We need 100,000 ornate end pieces a year for a hand-held puzzle lock, two to each lock. The piece closes a round cap 51 mm across and is seen from all sides. From the seat on the cap, an M4 screw stands up 8.1 mm on the axis, and two tapered pegs, 5 and 4 mm thick, stand up 2.5 mm, each 12.5 mm off axis on opposite sides. The same piece must fit both ends of the lock, turned 60 degrees further round on its pegs at one of them. The screw brings a 150 N pull, and the pegs have to stop the piece from turning loose in the hand. It may be up to 60 mm across and 26 mm high. Use is indoors.

One zinc die casting from a plain two-part die covers both ends, because its underside has two pairs of peg sockets, 60 degrees apart. Each pair has one 5.1 mm and one 4.1 mm socket, measured at the seat, so the disc can't go on half a turn wrong.

The outside is 54 mm across and 18.3 mm high: a rim, three round steps, four curved walls of different heights and a central cone. The steps and curved walls lean by 8 degrees, so the ornament releases without slides. Underneath, the disc is hollowed to follow the steps and cone, down to a 1.5 mm roof under the top step. The screw's boss stays a thick lump in the middle, 8.4 mm across at the seat and 9.2 mm at its top. It is cast solid, so the drill may open pores in it; if it does, the die needs a core pin there for a pilot hole under 3.3 mm.

A boss under the cone is drilled and tapped M4, 10 mm deep. The screw fills 8.1 mm of it, about two diameters, which suits a soft metal like zinc. In the screw itself, 150 N is only 150/8.78 = 17 MPa.

The part in FreeCAD (millimetres):

```python
"""End disc."""

import FreeCAD as App
import Part
from FreeCAD import Vector
from math import radians, sin, tan


def lean(depth, angle):
    return depth * tan(radians(angle))


ORIGIN, AXIS = Vector(0, 0, 0), Vector(0, 0, 1)
DRAFT_IN = 1.8
FLOOR = 1.5
DISC_R, DISC_T, DISC_H, DISC_EDGE = 27, 2.3, 18.3, 0.5
STEPS = ((21, 4.2), (20, 5.7), (19.2, 7.2))  # radius, top
CONE_R, CONE_Z, LEAN = 10.4, 12.4, 8
ARCS = ((14.4, 18, STEPS[-1][1], 11.9, -144, 42, 1.2), (14.4, 18.2, STEPS[-1][1], 9.2, 86, 172, 0.4),
        (18.2, 24, DISC_T, 6, -84, 108, 1), (19, 22.3, DISC_T, 4, 131, 239, 0.3))
PULL_DISC_TURN = -60
BOSS_R, SOCKET_WALL, LEDGE_R, THREAD_Z, DRILL_Z = 4.2, 1.2, 23.5, 10, 11.5
PEGS = (5, 4)
PEG_AT = 12.5
PEG_PLAY = 0.2
CAP_SCREW = 4
CAP_TAP_DRILL = 3.3


def profile(*corners):
    """A half section to revolve about z, from corners (r, z) or (r, z, fillet); a negative fillet is a chamfer.

    The first corner is always sharp.
    """
    points = [Vector(c[0], 0, c[1]) for c in corners]
    sizes = [c[2] if len(c) == 3 else 0 for c in corners]
    edges, last = [], points[0]
    for before, point, after, size in zip(points, points[1:], points[2:] + points[:1], sizes[1:]):
        back, ahead = (before - point).normalize(), (after - point).normalize()
        half = back.getAngle(ahead) / 2
        setback = size / tan(half) if size > 0 else -size
        enter, leave = point + back * setback, point + ahead * setback
        edges.append(Part.LineSegment(last, enter).toShape())
        if size > 0:
            middle = point + (back + ahead).normalize() * (size / sin(half) - size)
            edges.append(Part.Arc(enter, middle, leave).toShape())
        elif size < 0:
            edges.append(Part.LineSegment(enter, leave).toShape())
        last = leave
    edges.append(Part.LineSegment(last, points[0]).toShape())
    return Part.Face(Part.Wire(edges))


def pegs(z, height, extra=0, taper=DRAFT_IN):
    """The two tapered pegs that stand on the cap, from the level z up; extra widens them into holes or bosses."""
    pair = []
    for d, x in zip(PEGS, (PEG_AT, -PEG_AT)):
        r = (d + extra) / 2
        pair.append(Part.makeCone(r, r - lean(height, taper), height, Vector(x, 0, z)))
    return Part.makeCompound(pair)


def arc_wall(inner, outer, foot, top, start, end, edge):
    """A curved wall whose sides and ends lean."""
    inset = lean(top - foot, LEAN)
    section = profile((inner, foot), (outer, foot), (outer - inset, top, edge), (inner + inset, top))
    # 5 degrees too long at both ends, then trimmed to the leaning end planes
    wall = section.rotated(ORIGIN, AXIS, start - 5).revolve(ORIGIN, AXIS, end - start + 10)
    for angle, side in ((start, -1), (end, 1)):
        x, low, high = inner - 1, foot - 1, top + 1
        trim = Part.Face(Part.makePolygon([
            Vector(x, -side * lean(low - foot, LEAN), low),
            Vector(x, -side * lean(high - foot, LEAN), high),
            Vector(x, side * 5, high),
            Vector(x, side * 5, low),
            Vector(x, -side * lean(low - foot, LEAN), low),
        ])).extrude(Vector(outer - inner + 2, 0, 0))
        wall = wall.cut(trim.rotated(ORIGIN, AXIS, angle))
    return wall


def disc_hollow():
    """The room under an end disc, round the screw's boss and two pairs of sockets for the pegs"""
    step_r, roof, ledge = STEPS[-1][0], STEPS[-1][1] - FLOOR, DISC_T - FLOOR
    _, outer, _, top, start, end, edge = ARCS[2]
    hollow = profile((BOSS_R, 0), (LEDGE_R + ledge, 0), (LEDGE_R, ledge), (step_r, ledge), (step_r - FLOOR, roof, -0.6),
                     (CONE_R - FLOOR + 0.3, roof, -0.6), (CONE_R - FLOOR, CONE_Z - 1, -0.5),
                     (BOSS_R + lean(CONE_Z, DRAFT_IN), CONE_Z + 1.2, -0.6)).revolve(ORIGIN, AXIS, 360)
    hollow = hollow.fuse(arc_wall(step_r - 2, outer - FLOOR + 0.3, 0, top - FLOOR, start + 5, end - 5, edge))
    hollow = hollow.removeSplitter()
    sockets = pegs(0, CONE_Z, 2 * SOCKET_WALL, -DRAFT_IN)
    holes = pegs(-FLOOR, FLOOR + roof, PEG_PLAY)
    for turn in (0, PULL_DISC_TURN):
        hollow = hollow.cut(sockets.rotated(ORIGIN, AXIS, turn))
    for turn in (0, PULL_DISC_TURN):
        hollow = hollow.fuse(holes.rotated(ORIGIN, AXIS, turn))
    return hollow


drilled = True

stairs, foot = [], DISC_T
for r, top in STEPS:
    stairs += [(r, foot), (r - lean(top - foot, LEAN), top, -0.25)]
    foot = top

disc = profile((0, 0), (DISC_R, 0, DISC_EDGE), (DISC_R, DISC_EDGE + 0.1), (DISC_R - 0.15, DISC_T, 0.9), *stairs,
               (CONE_R + 0.3, foot), (CONE_R, CONE_Z, 0.5), (0.5, DISC_H, 1.5), (0, DISC_H)).revolve(ORIGIN, AXIS, 360)
for arc in ARCS:
    disc = disc.fuse(arc_wall(*arc)).removeSplitter()

# the inside corners at the foot of the walls, steps and cone, within the rim of each level
for z, reach in ((DISC_T, 25), (foot, 18.5)):
    box = App.BoundBox(-reach, -reach, z - 0.1, reach, reach, z + 0.1)
    disc = disc.makeChamfer(0.25, [e for e in disc.Edges if box.isInside(e.BoundBox)])

disc = disc.cut(disc_hollow())
if drilled:
    disc = disc.cut(
        profile((0, 0), (CAP_SCREW / 2, 0), (CAP_SCREW / 2, THREAD_Z), (CAP_TAP_DRILL / 2, THREAD_Z),
                (CAP_TAP_DRILL / 2, DRILL_Z), (0, DRILL_Z + lean(CAP_TAP_DRILL / 2, 31))).revolve(ORIGIN, AXIS, 360)
    )

result = disc.removeSplitter()
Part.show(result)
```
